The toy sits on this part, which closes the body from below and carries the cells and two sliding legs. Datum: the floor and the body's vertical axis; the front is −y, the robot's left +x.

- Upper shells, a front and a back: seam at z 19, radius 32.8; the back slides on from behind, with a lug over each of its two screws; screws from below at (0, −22.5) and (±11, 20.1).
- Legs: 37° either side of the front, stems 16.5 across on z 19, sliders 12 wide with undersides at z 16.6, springs 5 across in the sliders' windows.
- Stops, for 90 N: at rest the left slider's window begins 8.7 from the axis and the right one's ends at 24, both measured at z 20. Pushed 4 in, the left stem's end stands at 22. Pulled 6 out, the right slider's side shoulder, 1.4 deep and 3.6 high, stands at 24.
- Two AAA cells along x, at y −3.4 and 7.4, z 9.6, loaded from below. Their door's M2.5 screw and nut are at (0, 18); two tabs, 5.2 wide at x ±13, hook it in at the front.
- A cover, screwed on at z 23.6, at (±13.8, 4.2) and (±21.4, −10.2).
- The cells' spring contacts sit on pegs above them, at x ±18.4; their leaves, 4 wide, reach down to the cells' ends.
- A slide switch, 10.6 × 4.4 × 4.5, lies lever down at (0, −13.9), its back at z 10.5. Its cap, 3.8 × 3.4 with wings 12.2 long, comes through the underside and travels 4 along x.
- A leaf switch for each leg: its stack, 5 × 5 × 3.2, stands on edge at (±9.1, 7.5), z 20, and its leaves run forward, 22° outward.

It must survive 850 mm drops. We need 150,000 a year.

Cells, door and the screws of door and shells enter from below, the back shell from behind and the rest from above, so one ABS injection moulding, drawn vertically, can do it all. The skin is 2 thick.

A box with 1.9 walls surrounds the cells. Its roof ends at z 16.4, 0.2 under the sliders, and ribs carry that level out along the legs. A post 4.9 wide stands in each slider's window and seats the spring. It is also each leg's stop at rest, with 0.04 of clearance at z 20. Pushed in, the left stem meets a cross rib. Pulled out, the right slider's shoulder meets a block tied to one of the cover's bosses: 90 N on 1.2 × 3.6 mm is 21 MPa.

Screw heads sink into wells 5 across, with 1.5 of floor left under them. A six-sided pocket, 5.1 across flats, keeps the door's nut from turning. A lip 1.2 high and 0.9 thick locates the upper shells and leaves the leg openings free. Two pads at (±17.5, 17.5) reach the floor behind.

The part in CadQuery (millimetres):

```python
"""Base."""

import math
import cadquery as cq

WALL = 2.0
THIN = 1.5  # here only the floor under a screw's head
RIB = 1.2
DRAFT, LEAST_DRAFT = 0.8, 0.6
PLAY = 0.15  # a side, in moulded bearings and guides
CRUSH = 0.1
LIP_H, LIP_T = 1.2, 0.9  # step joint between shells
PILOT_D = 1.8
CLEAR_D = 2.6
BOSS_D, WELL_D, TUBE_D = 4.6, 5.0, 7.2  # boss, well for the head and the tube round it
LEAD = 0.5  # lead-in chamfers
SEAM_Z = 19  # level seam and leg axes
NECK_Z = 68.2
LEG_SPLAY = 37
PUSH, PULL = 4, 6  # travel of the left and the right foot
TORSO = [(19, 1.8), (24, 3), (28.7, 6.5), (31.7, 12.2), (32.9, 21), (32.4, 27.5), (31, 34), (28.4, 42), (25.3, 50), (22.1, 58), (20.1, 63), (18.3, 66.4), (16, NECK_Z)]  # radius, z
SOCKET = [(35.9, 9.3, 9.3), (34.4, 11, 10.8), (31.7, 13.5, 12.3), (28.2, 16.6, 13.3), (23, 20.6, 13.6)]  # along the leg, half width, half height
BASE_SCREWS = [(0, -22.5), (11, 20.1), (-11, 20.1)]
PADS = [(17.5, 17.5), (-17.5, 17.5)]  # it sits on these and its heels
STEM_D, STEM_END_R = 16.5, 26
SLIDER_R = (7.2, 8.7, 24)
SLIDER_W = 12
SLIDER_Z = 1
CAMS = ((SLIDER_R[0], 10.4, 13.2), (18, 16.4, 13.9))
NOSE_R, NOSE_GAP, LEAF_SKEW = 13.6, 0.35, 15  # where a leg's switch lies
LEG_SPRING = (0.45, 5, 8, 17, 11.8)  # wire, outside, active coils, free and fitted length
SPRING_PAD = (15, 19.7)
CELL_Y = (-3.4, 7.4)
BAY_X, BAY_Y, BAY_TOP, DECK_Z, BAY_WALL = 24.3, (-9, 13), 15, 16.4, 1.8
DOOR_T, DOOR_LEDGE, DOOR_TAB_X, DOOR_TAB_W, DOOR_DRAFT = 1.5, 0.8, 13, 5.2, 5
DOOR_SCREW_Y, DOOR_EAR_D, DOOR_EAR_Z, RETAINER_Z, NUT_Z = 18, 8, 5.6, 8.1, 9.3
CONTACT_W = 4
CONTACT_PEG_X = 18.4
CONTACT_PEG_D = 2
COVER_Z = 23.6
COVER_SCREWS = [(s * x, y) for x, y in ((13.8, 4.2), (21.4, -10.2)) for s in (1, -1)]  # behind and beside each slider
SWITCH_AT = (-13.9, 10.5)  # y and z of the slide switch's back
CAP, CAP_WING = (3.8, 3.4), 12.2
LEAF_L = 15
EYE = 5
STACK_T = 3.2
BLADE_W = 3
SWITCH_L = 10.6
SWITCH_W = 4.4
SWITCH_H = 4.5
SWITCH_TRAVEL = 4
NUT_FLATS = 5
NUT_H = 2
DOOR_SCREW_D = 2.5
RETAINER = (5, 0.5)  # keeps the screw in the door
FLOOR_Z = TORSO[0][1]
LEG = {s: cq.Location((0, 0, SEAM_Z), (0, 0, 1), s * LEG_SPLAY) for s in (1, -1)}  # 1 is the robot's left
FLOOR_T = THIN  # under a screw's head


def polar(radius, angle):
    return radius * math.cos(math.radians(angle)), radius * math.sin(math.radians(angle))


def inset(points, by):
    """The points of an outline, moved to the left of its run."""
    out = []
    for k, (x, y) in enumerate(points):
        near = points[max(k - 1, 0):k + 2]
        run = sum(((cq.Vector(*q) - cq.Vector(*p)).normalized() for p, q in zip(near, near[1:])), cq.Vector()).normalized()
        out.append((x - by * run.y, y + by * run.x))
    return out


def rod(start, end, d, draft=DRAFT):
    """A round boss or core pin, d across at its start, widening by its draft toward its end."""
    start = cq.Vector(start)
    run = cq.Vector(end) - start
    if not draft:
        return cq.Solid.makeCylinder(d / 2, run.Length, start, run)
    return cq.Solid.makeCone(d / 2, d / 2 + run.Length * math.tan(math.radians(draft)), run.Length, start, run)


def pilot(x, y, z, depth):
    """The cored hole for a thread-forming screw."""
    return rod((x, y, z), (x, y, z - depth), PILOT_D + 0.1, -LEAST_DRAFT)


def nut_seat(z, length, draft):
    """A hexagon for the door's nut, drawn out over length and widening by its draft."""
    flats = NUT_FLATS + 0.1
    wide = flats + 2 * length * math.tan(math.radians(draft))
    return (
        cq.Workplane(origin=(0, DOOR_SCREW_Y, z))
        .polygon(6, 2 * flats / math.sqrt(3))
        .workplane(offset=length)
        .polygon(6, 2 * wide / math.sqrt(3))
        .loft(ruled=True)
    )


def block(x, y, z, along="z", draft=0.0):
    """A box between two values on each axis. On the axis `along` it widens by its draft from the first value to the second."""
    spans = {"x": x, "y": y, "z": z}
    start, end = spans.pop(along)
    (u0, u1), (v0, v1) = (sorted(span) for span in spans.values())
    grow = abs(end - start) * math.tan(math.radians(draft))
    k = "xyz".index(along)
    ends = []
    for at, g in ((start, 0), (end, grow)):
        corners = [(u0 - g, v0 - g), (u1 + g, v0 - g), (u1 + g, v1 + g), (u0 - g, v1 + g)]
        ends.append(cq.Wire.makePolygon([cq.Vector(*p[:k], at, *p[k:]) for p in corners], close=True))
    return cq.Solid.makeLoft(ends, True)


def about(middle, width):
    return middle - width / 2, middle + width / 2


def group(parts):
    """The parts on one stack, to be joined or cut away in one go."""
    return cq.Workplane().newObject(parts)


def clipped(parts, room):
    """Bosses and ribs, ended inside a shell's wall."""
    return [part.intersect(room) for part in parts]


def led_in(body, size=LEAD):
    """The body with a chamfer round its top."""
    return cq.Workplane(obj=body).faces(">Z").edges().chamfer(size).val()


def sector(radii, angles, z, length):
    """A part of a ring at the height z, drawn out over length."""
    (r0, r1), (a0, a1) = radii, angles
    middle = (a0 + a1) / 2
    return (
        cq.Workplane(origin=(0, 0, z))
        .moveTo(*polar(r0, a0))
        .threePointArc(polar(r0, middle), polar(r0, a1))
        .lineTo(*polar(r1, a1))
        .threePointArc(polar(r1, middle), polar(r1, a0))
        .close()
        .extrude(length)
        .val()
    )


LEG_LEAF = {
    s: LEG[s]
    * cq.Location((s * (SLIDER_W / 2 + NOSE_GAP), -NOSE_R, 0))
    * cq.Location((0, 0, 0), (0, 0, 1), -s * LEAF_SKEW)
    * cq.Location(cq.Plane((s * STACK_T, LEAF_L, SLIDER_Z), (0, -1, 0), (-s, 0, 0)))
    for s in (1, -1)
}


def torso_line(wall):
    line = inset(TORSO, wall)
    return [(line[0][0], FLOOR_Z + wall), *line[1:-1], (line[-1][0] - wall / 4, NECK_Z - wall)]


def pear(wall=0.0):
    """The plain body from the seat to the neck, or the room `wall` under its skin."""
    line = torso_line(wall)
    return (
        cq.Workplane("YZ")
        .moveTo(*line[0])
        .spline(line[1:], tangents=[(1, 0.1), (-1, 0.45)], scale=False, includeCurrent=True)
        .lineTo(0, line[-1][1])
        .lineTo(0, line[0][1])
        .close()
        .revolve(360, (0, 0), (0, 1))
        .val()
    )


def socket(side, wall=0.0):
    sections = [
        cq.Workplane("XZ", origin=(0, wall * 1.1 - r, 0)).ellipse(high - wall * 0.8, across - wall * 0.45, -90).val()
        for r, across, high in SOCKET
    ]
    return cq.Solid.makeLoft(sections).moved(LEG[side])


def at_socket_root(edge):
    """Whether an edge is one where a socket leaves the pear."""
    ends = edge.startPoint(), edge.endPoint()
    return all(FLOOR_Z + 1 < p.z < NECK_Z - 1 and math.hypot(p.x, p.y) < SOCKET[1][0] for p in ends)


def torso_skin():
    """The pear with its leg sockets."""
    return cq.Workplane(obj=pear()).union(socket(1)).union(socket(-1)).edges().filter(at_socket_root).fillet(3)


def torso_room(wall):
    return cq.Workplane(obj=pear(wall)).union(socket(1, wall)).union(socket(-1, wall))


def base_lip(outer, inner, height, side):
    """The step in the level seam, in front (side -1) or behind; it leaves the sockets free."""
    radius = TORSO[4][0] - 0.1
    return sector((radius - inner, radius - outer), about(side * 90, (14 if side < 0 else 170) + 2 - 2 * outer), SEAM_Z - 1, height + 1)


def door_cutter(grow):
    """The door's outline with its ear, narrowing upward."""
    more = DOOR_LEDGE + grow + (FLOOR_Z + DOOR_T) * math.tan(math.radians(DOOR_DRAFT))
    x, front, back = BAY_X + more, BAY_Y[0] - more, BAY_Y[1] + more
    ear, r = DOOR_EAR_D / 2 + more - DOOR_LEDGE, 2.2
    return (
        cq.Workplane()
        .moveTo(ear, back)
        .lineTo(ear, DOOR_SCREW_Y)
        .threePointArc((0, DOOR_SCREW_Y + ear), (-ear, DOOR_SCREW_Y))
        .lineTo(-ear, back)
        .lineTo(r - x, back)
        .tangentArcPoint((-x, back - r), relative=False)
        .lineTo(-x, front + r)
        .tangentArcPoint((r - x, front), relative=False)
        .lineTo(x - r, front)
        .tangentArcPoint((x, front + r), relative=False)
        .lineTo(x, back - r)
        .tangentArcPoint((x - r, back), relative=False)
        .close()
        .extrude(10, taper=DOOR_DRAFT)
        .val()
    )


def door_ear(grow, front):
    """The part of the door that is thick enough to sink the screw's head."""
    return door_cutter(grow).intersect(block(about(0, DOOR_EAR_D + 1), (front, 30), (0, DOOR_EAR_Z)))


def bay():
    outline = cq.Sketch().rect(2 * BAY_X - 0.2, BAY_Y[1] - BAY_Y[0] - 0.2).vertices().fillet(1.4)
    return cq.Workplane(origin=(0, sum(BAY_Y) / 2, BAY_TOP)).placeSketch(outline).extrude(-BAY_TOP, taper=-LEAST_DRAFT).val()


def base_openings():
    """What the mould's lower half forms: the bay, the door's seat and the screw wells."""
    wells = [rod((x, y, SEAM_Z - FLOOR_T), (x, y, 0), WELL_D, LEAST_DRAFT) for x, y in BASE_SCREWS]
    return [bay(), door_cutter(PLAY).cut(pear(DOOR_T + 0.05)), door_ear(PLAY, BAY_Y[1] - 1), *wells]


def leg_guide(side):
    """Ribs under a slider, the post in its window that seats the spring, and its stop; side 1 is the pushed leg."""
    _, near, far = SLIDER_R
    deck, floor, top = DECK_Z - SEAM_Z, -SEAM_Z, COVER_Z - SEAM_Z - 0.2

    def rib(across, along, z=deck):
        return block([side * x for x in across], [-r for r in along], (z, floor), "z", LEAST_DRAFT)

    def post(along):
        return led_in(rib(about(0, LEG_SPRING[1] - 0.1), along, top))

    parts = [rib(about(0, RIB), SPRING_PAD, SLIDER_Z - LEG_SPRING[1] / 2 - 0.2)]
    if side > 0:
        stop = STEM_END_R - PUSH
        parts += [
            rib(about(0, RIB + 0.2), (10, stop - 0.6)),
            rib(about(0, SLIDER_W), (stop - RIB, stop - 0.03)),
            post((near + 0.08, far - LEG_SPRING[4] - 0.03)),
        ]
    else:
        stop, edge = CAMS[1][0] + PULL, SLIDER_W / 2 + 0.2
        parts += [
            rib(about(0, RIB + 0.2), (10, far - 1)),
            rib((-edge, edge + 1), (far - 0.5, far + 0.7)),
            post((near + LEG_SPRING[4] + 0.03, far - 0.08)),
            rib((edge, edge + 5.5), (stop + 0.04, STEM_END_R - 0.25), top),
            rib((edge + 2.9, edge + 5.2), (stop - 2, stop + 1), top - 0.2),  # the stop is tied to the cover's boss
        ]
    return [part.moved(LEG[side]) for part in parts]


def leaf_pocket(side):
    """A leaf switch stands on edge between two low lips and two cheeks, whose crush ribs keep it from swinging."""
    up = side
    ends, sides, floor = about(0, EYE + 2.4), (-1.2, STACK_T + 1.2), -up * (SEAM_Z + SLIDER_Z - DECK_Z + 0.2)
    cheeks = [block(ends, (up * 1.2, floor), z, "y", LEAST_DRAFT) for z in ((sides[0], -0.14), (STACK_T + 0.14, sides[1]))]
    ribs = [rod((s * 1.9, floor, z), (s * 1.9, up * 0.7, z), 1, 0) for s in (1, -1) for z in (CRUSH - 0.5, STACK_T - CRUSH + 0.5)]
    pocket = (
        cq.Workplane(obj=block(ends, (floor, -up * (BLADE_W / 2 + 0.15)), sides))
        .cut(block(about(0, EYE + 0.2), about(0, EYE), (-0.1, STACK_T + 0.1)))
        .union(group(cheeks))
        .union(group(ribs))
    )
    return pocket.val().moved(LEG_LEAF[side])


def base_passages():
    """Windows in the bay's roof for the contacts, and notches in its front wall for the door's tabs."""
    windows = [block((s * 21.3, s * (BAY_X - 0.4)), about(y, CONTACT_W + 0.4), (BAY_TOP - 0.5, DECK_Z + 0.1)) for s in (1, -1) for y in CELL_Y]
    notches = [block(about(s * DOOR_TAB_X, DOOR_TAB_W + 0.4), (BAY_Y[0] - BAY_WALL - 0.8, BAY_Y[0] + 0.2), (FLOOR_Z + WALL, DECK_Z + 0.1), "z", LEAST_DRAFT) for s in (1, -1)]
    return windows + notches


switch_y, switch_z = SWITCH_AT
floor_top, nut_top = FLOOR_Z + WALL, NUT_Z + NUT_H + 1

base = torso_skin().cut(torso_room(WALL)).intersect(cq.Workplane().box(100, 100, SEAM_Z, centered=(True, True, False)))
lanes = [block(about(x, BOSS_D + 1), (0, 40), (0, 30)) for x, y in BASE_SCREWS if y > 0]  # for the back's lugs
base = base.union(group([base_lip(WALL / 2 + 0.05, WALL / 2 + 0.05 + LIP_T, LIP_H, side).cut(*lanes) for side in (1, -1)]))

inside = [block(about(0, 2 * (BAY_X + BAY_WALL)), (BAY_Y[0] - BAY_WALL, BAY_Y[1] + BAY_WALL), (DECK_Z, 0), "z", LEAST_DRAFT)]
inside += [rod((x, y, SEAM_Z), (x, y, 0), TUBE_D, LEAST_DRAFT) for x, y in BASE_SCREWS]
roof = DOOR_EAR_Z + BAY_WALL
inside += [
    rod((0, DOOR_SCREW_Y, roof), (0, DOOR_SCREW_Y, 0), DOOR_EAR_D + 3.2),
    block(about(0, DOOR_EAR_D + 3), (BAY_Y[1], DOOR_SCREW_Y), (roof, 0), "z", DRAFT),
    rod((0, DOOR_SCREW_Y, nut_top), (0, DOOR_SCREW_Y, roof), NUT_FLATS + 2 * WALL),
]
inside += [
    block(about(0, CAP_WING + SWITCH_TRAVEL + 2.2), about(switch_y, SWITCH_W + 2.5), (switch_z - SWITCH_H, 0), "z", DRAFT),
    block(about(0, SWITCH_L + 2.5), about(switch_y, SWITCH_W + 2.4), (switch_z - 1.5, switch_z - SWITCH_H), "z", DRAFT),
]
inside += leg_guide(1) + leg_guide(-1)
inside += [rod((x, y, COVER_Z), (x, y, DECK_Z if y > BAY_Y[0] else 0), BOSS_D) for x, y in COVER_SCREWS]
room = pear(WALL / 2)
base = base.union(group(clipped(inside, room)))
base = base.union(group([leaf_pocket(s) for s in (1, -1)]))
base = base.union(group([led_in(rod((s * CONTACT_PEG_X, y, DECK_Z + 2.6), (s * CONTACT_PEG_X, y, DECK_Z), CONTACT_PEG_D - 0.1, 1)) for s in (1, -1) for y in CELL_Y]))
base = base.union(group([rod((x, y, 0), (x, y, FLOOR_Z + 2.6), 3.4, 5).cut(room) for x, y in PADS]))

for opening in base_openings():
    base = base.cut(opening)
base = base.cut(group(base_passages()))
base = base.cut(group([pilot(x, y, COVER_Z, 6) for x, y in COVER_SCREWS]))
base = base.cut(group([rod((x, y, SEAM_Z - 2), (x, y, SEAM_Z), CLEAR_D, 0) for x, y in BASE_SCREWS]))
bores = [(RETAINER[0] + 0.3, RETAINER_Z, DOOR_EAR_Z - 1), (DOOR_SCREW_D + 0.3, RETAINER_Z, NUT_Z)]
base = base.cut(group([rod((0, DOOR_SCREW_Y, start), (0, DOOR_SCREW_Y, end), size, LEAST_DRAFT) for size, start, end in bores]))
base = base.cut(nut_seat(NUT_Z, nut_top - NUT_Z, LEAST_DRAFT))  # keeps the door's nut from turning
base = base.cut(nut_seat(nut_top - 0.7, 0.8, 30))

for z, flare in (((switch_z - SWITCH_H, switch_z), 0), ((switch_z - 2.1, switch_z - 1.45), 30)):
    base = base.cut(block(about(0, SWITCH_L + 0.2), about(switch_y, SWITCH_W + 0.2), z, "z", flare))
wing = cq.Sketch().rect(CAP_WING + SWITCH_TRAVEL + 0.3, CAP[1] + 0.3).vertices().fillet(0.65)
base = base.cut(cq.Workplane(origin=(0, switch_y, floor_top)).placeSketch(wing).extrude(switch_z - floor_top, taper=-LEAST_DRAFT))
base = base.cut(block(about(0, CAP[0] + SWITCH_TRAVEL + 0.3), about(switch_y, CAP[1] + 0.3), (0, floor_top)))
base = base.cut(group([rod((0, -STEM_END_R - 0.5, 0), (0, -40, 0), STEM_D + 2 * PLAY, 0).moved(LEG[s]) for s in (1, -1)]))

result = base
```
